On top of each end of a lighting beam lies a part that presses the beam's lips down onto a threaded block inside. The beam is 41.6 mm wide and 31.6 mm high, with 2.4 mm outside corners and a 21.6 mm gap between its lips. Measured along the beam's centre line from the hanging bolt, three M6 bolts stand at 0, 40 and 80 mm. They have 13 mm washers and may already be started in their threads when this part goes on from the side. The bolts at 40 and 80 mm pull 2 kN each across the gap. At 0 a 40 mm wide cross-member rests on the part, and a raised seat level with the lips supports it from below. The beam ends 20 mm from the hanging bolt, under the cross-member's edge. The part should also line itself up with the beam's side, and must not reach below the beam's underside. Indoor use; 10,000 a year.

The bolts pull in the middle of a 21.6 mm gap, so the part has to act as a bridge. It is a 2.5 mm S235 angle, 120 mm long, with its level leg across both lips.

Three 7 mm slots run in from the free edge to the bolt line, so the cover slides in under bolts that are already started. Each washer keeps a 3 mm rim on both sides of its slot. Taken as a beam 33 mm wide, with the pull spread over the washer, the cover yields at about 2.1 kN a bolt. That is hardly above the 2 kN pull, and the slots' edges may yield sooner; this is still to be tested.

The side leg hangs 0.5 mm off the beam's wall and squares the cover to it. At 30 mm overall height it ends above the beam's underside. The 2.5 mm inside bend clears the beam's corner. Two 7 mm holes are pierced in this leg.

The cover is pierced, formed and parted in a die from strip as wide as the part is long. Slot mouths and corners are rounded to 3 mm, and it is tumbled and powder coated.

The part in FreeCAD (millimetres):

```python
"""Cover. Origin at the middle slot's round end, on the top face."""

import math

import FreeCAD as App
import Part
from FreeCAD import Vector

CLEAR_M6 = 7
CORNER_R = 3
CHANNEL_W = 41.6
CLAMP_PITCH = 40
CLAMP_L = 3 * CLAMP_PITCH
COVER_H, COVER_R = 30, 2.5
COVER_T = 2.5  # bridges the gap between the lips under the bolts' washers
COVER_PLAY = 0.5  # side leg to the channel's wall
COVER_HOLE_IN = 15
CLAMP_HOLES = [(0, k * CLAMP_PITCH) for k in (-1, 0, 1)]  # the hanging bolt takes the first at one end of the beam, the last at the other
COVER_BACK = CHANNEL_W / 2 + COVER_PLAY + COVER_T


def near(a, b):
    return abs(a - b) < 1e-4


def bent_angle(mid_line, length, t, r, corner_r):
    """Along y; the sheet's mid-line runs in x and z from the level leg's tip to the hanging leg's foot."""
    tip, foot = mid_line[0][0], mid_line[2][1]
    back, top = mid_line[1][0] + t / 2, mid_line[1][1] + t / 2
    y = -length / 2
    bend_x, bend_z = back - t - r, top - t - r

    def bend(radius):
        d = radius * math.sqrt(0.5)
        return Part.Arc(
            Vector(bend_x, y, bend_z + radius),
            Vector(bend_x + d, y, bend_z + d),
            Vector(bend_x + radius, y, bend_z),
        ).toShape()

    outline = [
        Part.makeLine(Vector(tip, y, top), Vector(bend_x, y, top)),
        bend(r + t),
        Part.makeLine(Vector(back, y, bend_z), Vector(back, y, foot)),
        Part.makeLine(Vector(back, y, foot), Vector(back - t, y, foot)),
        Part.makeLine(Vector(back - t, y, foot), Vector(back - t, y, bend_z)),
        bend(r),
        Part.makeLine(Vector(bend_x, y, top - t), Vector(tip, y, top - t)),
        Part.makeLine(Vector(tip, y, top - t), Vector(tip, y, top)),
    ]
    angle = Part.Face(Part.Wire(outline)).extrude(Vector(0, length, 0))
    corners = [
        e
        for e in angle.Edges
        if near(abs(e.CenterOfMass.y), length / 2)
        and (near(e.CenterOfMass.x, tip) or near(e.CenterOfMass.z, foot))
    ]
    return angle.makeFillet(corner_r, corners)


def open_slot(x, y, length, width, depth):
    """Round end centred on x, y; runs towards -x and down from z = 0."""
    r = width / 2
    sides = Part.makePolygon([
        Vector(x, y + r, 0),
        Vector(x - length, y + r, 0),
        Vector(x - length, y - r, 0),
        Vector(x, y - r, 0),
    ])
    end = Part.Arc(Vector(x, y - r, 0), Vector(x + r, y, 0), Vector(x, y + r, 0)).toShape()
    return Part.Face(Part.Wire(sides.Edges + [end])).extrude(Vector(0, 0, -depth))


half = COVER_T / 2
mid_line = [(-CHANNEL_W / 2, -half), (COVER_BACK - half, -half), (COVER_BACK - half, -COVER_H)]
cover = bent_angle(mid_line, CLAMP_L, COVER_T, COVER_R, CORNER_R)

for x, y in CLAMP_HOLES:
    cover = cover.cut(open_slot(x, y, CHANNEL_W, CLEAR_M6, COVER_T))  # open, to slide in under started bolts
mouths = [
    e
    for e in cover.Edges
    if near(e.CenterOfMass.x, -CHANNEL_W / 2)
    and any(near(abs(e.CenterOfMass.y - y), CLEAR_M6 / 2) for x, y in CLAMP_HOLES)
]
cover = cover.makeFillet(CORNER_R, mouths)

hole_y = CLAMP_L / 2 - COVER_HOLE_IN
for y in (-hole_y, hole_y):
    hole = Part.makeCylinder(
        CLEAR_M6 / 2, COVER_T, Vector(COVER_BACK - COVER_T, y, -COVER_H / 2), Vector(1, 0, 0)
    )
    cover = cover.cut(hole)

result = cover
Part.show(result)
```
